A self-adhesive time strip, 19 x 43 mm, tells lab staff when an air filter is due. We need the piece that holds it where a standing person can read it and turn it towards them.

It hangs on the filter housing's round hub. Take the hub's axis and the housing's top face as datum. Just above that face is a groove 5.6 mm across (±0.07) and 1.35 mm high; the hub above it is 6.4 mm. Clip on from the side by hand, under 30 N. Turning must not drag on the hub, which would unscrew the housing.

Nothing may stand above the hub's top at 8 mm. The housing is 21 mm across at its widest, 3.8 mm down. The cap's core, 35.5 mm across, has its axis 11.5 mm from the hub's and its top 37.3 mm down, with a 2 mm radius round the top edge. Swing at least 250° before touching it. Room temperature, indoors; 5,000 a year.

With 8 mm of height above the datum, a 43 mm strip has to hang down. The carrier is one piece of 1.2 mm PET sheet, laser-cut and bent hot, which needs no mould and holds the clip's throat to about 0.1 mm.

The flat end has an open eye of 5.8 mm, 0.2 mm loose in the groove, so swivelling doesn't drag on the hub. Only the throat is tight: 5.35 mm, 0.25 less than the groove. With a plain eye it snaps past at an estimated 24 N at the nominal sizes, but the tightest fit misses the limit: a 5.67 mm groove in a 5.25 mm throat overlaps by 0.42 mm and takes about 24 x 0.42 / 0.25 = 40 N, 10 too many. So a round-ended slot 2 mm wide runs from the front of the eye to 6 mm from the hub's axis. By estimate it halves the stiffness of the clip's arms, and so brings the nominal fit to about 12 N and the tightest to about 20 N; the tightest fit is to be tested. The throat's mouth flares to guide it on. The sheet has 0.15 mm of play in the groove's height, which keeps it level.

The bend lies 12.4 mm out, clear of the housing. From there a slope 44.8 mm long and 19.2 wide takes the strip. It leans out 21° from upright, which tilts the strip up to the reader and carries the foot past the core's edge. It swings 279°. The inside bend radius equals the sheet's thickness.

The part in OpenSCAD (millimetres):

```openscad
// Carrier.

$fn = 96;
eps = 0.01;

SWIVEL_D = 5.6;
CARRIER_T = 1.2;
CARRIER_W = 19.2;
CARRIER_BACK = 3.1;
CARRIER_REACH = 12.4;
CARRIER_L = 44.8;
CARRIER_LEAN = 21;
CARRIER_R = 2.5;
CARRIER_BACK_R = 1;
EYE_D = SWIVEL_D + 0.2;
THROAT_W = SWIVEL_D - 0.25;
THROAT_AT = 1.4;
LEAD_IN = 0.5;
SLOT_W = 2;
SLOT_END = 6;  // from the hub's axis

down = [sin(CARRIER_LEAN), -cos(CARRIER_LEAN)];
corner = [CARRIER_REACH, CARRIER_T];
inward = [down.y, -down.x] * CARRIER_T;
bend = [CARRIER_REACH - 2 * CARRIER_T * tan(45 - CARRIER_LEAN / 2), -CARRIER_T];

function arc(c, r, from, to, steps = 24) =
    [for (i = [0:steps]) let (a = from + (to - from) * i / steps) c + r * [cos(a), sin(a)]];

// One side of the throat through which the carrier clips onto the hub.
function clip_outline() = [
    [0, THROAT_W / 2],
    [-THROAT_AT, THROAT_W / 2],
    [-CARRIER_BACK, THROAT_W / 2 + LEAD_IN],
    [-CARRIER_BACK - eps, THROAT_W / 2 + LEAD_IN]
];

module section() {
    polygon(concat(
        [[-CARRIER_BACK, 0]],
        arc(bend, CARRIER_T, 90, CARRIER_LEAN),
        [corner + down * CARRIER_L + inward, corner + down * CARRIER_L],
        arc(bend, 2 * CARRIER_T, CARRIER_LEAN, 90),
        [[-CARRIER_BACK, CARRIER_T]]
    ));
}

// Waste outside a rounded corner whose sharp tip is at the origin.
module corner_waste(r) {
    linear_extrude(CARRIER_T + 2 * eps)
        translate([-r, -r])
            difference() {
                square(r + eps);
                circle(r);
            }
}

module throat() {
    circle(d = EYE_D);
    // slot in front of the eye, which softens the clip's arms
    hull() {
        circle(d = SLOT_W);
        translate([SLOT_END - SLOT_W / 2, 0])
            circle(d = SLOT_W);
    }
    for (side = [0, 1])
        mirror([0, side])
            polygon(concat(clip_outline(), [[-CARRIER_BACK - eps, -eps], [0, -eps]]));
}

difference() {
    rotate([90, 0, 0])
        linear_extrude(CARRIER_W, center = true)
            section();

    for (side = [0, 1])
        mirror([0, side, 0]) {
            // lower end of the leaning leg
            translate([corner.x, 0, corner.y])
                rotate([0, 90 - CARRIER_LEAN, 0])
                    translate([CARRIER_L, CARRIER_W / 2, -CARRIER_T - eps])
                        corner_waste(CARRIER_R);

            // back edge
            translate([-CARRIER_BACK, CARRIER_W / 2, -eps])
                mirror([1, 0, 0])
                    corner_waste(CARRIER_BACK_R);
        }

    translate([0, 0, -eps])
        linear_extrude(CARRIER_T + 2 * eps)
            throat();
}
```
